- Backbone of a robot's drive: carries a swing motor in front and a stroke motor behind, in line.
- Datum: the shaft's axis and the front face, z to the rear, y up.
- Front: a motor housing, 90 mm pilot, then 88 mm round to z = 60. Four M6 bolts at (±44, ±44) reach 14 mm in; a 5 mm dowel at (44, 32) reaches 9 mm.
- Rear, at z = 175: a flange with an 84 mm pilot, 3 mm long, and M6 bolts at (±44, ±44).
- Between them a coupling slides. A clamp screw at z = 121 is tightened from the +x side, where the motor's leads also come out from z = 60 on.
- Below, at y = -70: a base plate with M6 screws at x = ±36, z = 7.5 and 168.5, and 6 mm dowels at x = 0, same z, standing 8 mm out.
- Loads: 30 N m about the axis, 220 N along it. The arm takes those 220 N at its head, 362 mm off the axis, so the front flange also bears 80 N m of tilt.
- 200 a year.

Two flanges, a tube between them and feet under both: milled from a block, most of it would be chips. At 200 a year a sand casting in A356 pays for its pattern, and one core forms the inside.

The tube is 102 mm outside with a 5 mm wall. Its 92 mm room clears the 88 mm motor housing by 2 mm all round. The flanges are 108 mm wide, and 16 and 14 mm thick at the middle; 1.5 degrees of draft thins them toward the sides. They run down to y = -70 and so form the feet.

A window from z = 64 to 158, 45 mm high in the wall (63 to 159 and 47 mm at the parting, less the draft), lets the key in to the clamp screw and the leads out.

Feet, end faces and the 90 and 84 mm seats are machined, both seats in one set-up so that the motors line up. The front foot has a reamed 6 mm hole. The rear one has a slot 1 mm longer than wide, so the dowels' spacing can't bind.

CAD program (CadQuery, mm):

```python
"""Drive casing."""

import math
import cadquery as cq

PITCH = {6: 1}
LEAD_IN = 0.5
DOWEL_PLAY = 0.02

AXIS_Z = 90
FOOT_T = 10
BASE_T = 10
BASE_TOP = FOOT_T + BASE_T
SQUARE = 108
BOLT_AT = 44
DOWEL_AT = (44, 32)
DOWEL_D = 5
DOWEL_SEAT = 9
CASING_L = 175
CASING_D = 102
CASING_WALL = 5
CASING_FILLET = 2.5
DRAFT = 1.5
CASING_FLANGES, CASING_CHAMFER, CASING_FRONT_BORE, CASING_REAR_BORE, CASING_DROP = (16, 14), 6, 90, 84, AXIS_Z - BASE_TOP
CASING_WINDOW = (63, CASING_L - 16, 47, 9)  # from, to, height and corner at the parting
CASING_FEET, CASING_FOOT_SCREW = (7.5, CASING_L - 6.5), 36
CASING_TAP = 6
CASING_FOOT_TAP_DEPTH = 13
CASING_FOOT_DOWEL_D, CASING_FOOT_DOWEL_DEPTH = 6, 10
CASING_SLOT_FLOAT, CASING_SLOT_DEPTH = 0.5, 9  # the front dowel places the casing; the rear one stands in a slot, free each way along the shaft


def casing_blank():
    """The casing's outside, parted at x = 0."""
    slope = math.tan(math.radians(DRAFT)) * SQUARE / 2
    waist_l = CASING_L - sum(CASING_FLANGES) + 2 * slope
    waist = (
        cq.Sketch()
        .push([(CASING_D / 2 + SQUARE / 2, CASING_FLANGES[0] - slope + waist_l / 2)])
        .rect(SQUARE, waist_l)
        .reset()
        .vertices()
        .fillet(CASING_FILLET + 0.5)
    )
    blank = (
        cq.Workplane("XY", origin=(0, 0, 1))
        .circle(CASING_D / 2 + CASING_FILLET)
        .extrude(CASING_L - 2)
        .cut(cq.Workplane("XZ").placeSketch(waist).revolve(360, (0, 0, 0), (0, 1, 0)))
    )
    for inner, outer in ((CASING_FLANGES[0], -slope), (CASING_L - CASING_FLANGES[1], CASING_L + slope)):
        half = (
            cq.Workplane("YZ")
            .center((SQUARE / 2 - CASING_DROP) / 2, (inner + outer) / 2)
            .rect(CASING_DROP + SQUARE / 2 + 2 * slope, abs(outer - inner))
            .extrude(SQUARE / 2, taper=DRAFT)
        )
        blank = blank.union(half.union(half.mirror("YZ")))
    return (
        blank.edges()
        .filter(lambda e: abs(e.Center().x) > SQUARE / 2 - 0.1 and e.Center().y > SQUARE / 2 - 0.1)
        .chamfer(CASING_CHAMFER)
    )


def casing_room():
    """The casing's inside, with a lead-in at each bore."""
    front, rear, inside = CASING_FRONT_BORE / 2, CASING_REAR_BORE / 2, CASING_D / 2 - CASING_WALL
    z0, z1 = CASING_FLANGES[0], CASING_L - CASING_FLANGES[1]
    return (
        cq.Workplane("XZ")
        .polyline([
            (0, 0),
            (front + LEAD_IN, 0),
            (front, LEAD_IN),
            (front, z0),
            (inside, z0 + 1),
            (inside, z1 - 1),
            (inside - 1, z1),
            (rear, z1),
            (rear, CASING_L - LEAD_IN),
            (rear + LEAD_IN, CASING_L),
            (0, CASING_L),
        ])
        .close()
        .revolve(360, (0, 0, 0), (0, 1, 0))
    )


def casing_window():
    window = (
        cq.Sketch()
        .push([(0, (CASING_WINDOW[0] + CASING_WINDOW[1]) / 2)])
        .rect(CASING_WINDOW[2], CASING_WINDOW[1] - CASING_WINDOW[0])
        .reset()
        .vertices()
        .fillet(CASING_WINDOW[3])
    )
    return cq.Workplane("YZ").placeSketch(window).extrude(SQUARE / 2 + 2, taper=DRAFT)


casing = (
    casing_blank()
    .intersect(
        cq.Workplane("XY", origin=(0, -CASING_DROP, 0))
        .box(2 * SQUARE, 2 * SQUARE, CASING_L, centered=(True, False, False))
    )
    .cut(casing_room())
    .cut(casing_window())
)

# flange taps and front dowel
casing = casing.cut(
    cq.Workplane("XY").rarray(2 * BOLT_AT, 2 * BOLT_AT, 2, 2).circle(CASING_TAP / 2).extrude(CASING_L)
).cut(
    cq.Workplane("XY").pushPoints([DOWEL_AT]).circle(DOWEL_D / 2).extrude(DOWEL_SEAT + 1)
)

# foot taps, dowel and slot
feet = cq.Workplane("XZ", origin=(0, -CASING_DROP, 0))
foot_taps = [(k * CASING_FOOT_SCREW, z) for z in CASING_FEET for k in (-1, 1)]
casing = (
    casing
    .cut(feet.pushPoints(foot_taps).circle(CASING_TAP / 2).extrude(-CASING_FOOT_TAP_DEPTH))
    .cut(
        feet.pushPoints(foot_taps)
        .circle((CASING_TAP - PITCH[CASING_TAP]) / 2)
        .extrude(-(CASING_FOOT_TAP_DEPTH + 2 * PITCH[CASING_TAP]))
    )
    .cut(feet.pushPoints([(0, CASING_FEET[0])]).circle(CASING_FOOT_DOWEL_D / 2).extrude(-CASING_FOOT_DOWEL_DEPTH))
    .cut(
        feet.pushPoints([(0, CASING_FEET[1])])
        .slot2D(2 * CASING_SLOT_FLOAT + CASING_FOOT_DOWEL_D + DOWEL_PLAY, CASING_FOOT_DOWEL_D + DOWEL_PLAY, 90)
        .extrude(-CASING_SLOT_DEPTH)
    )
)

result = casing
```
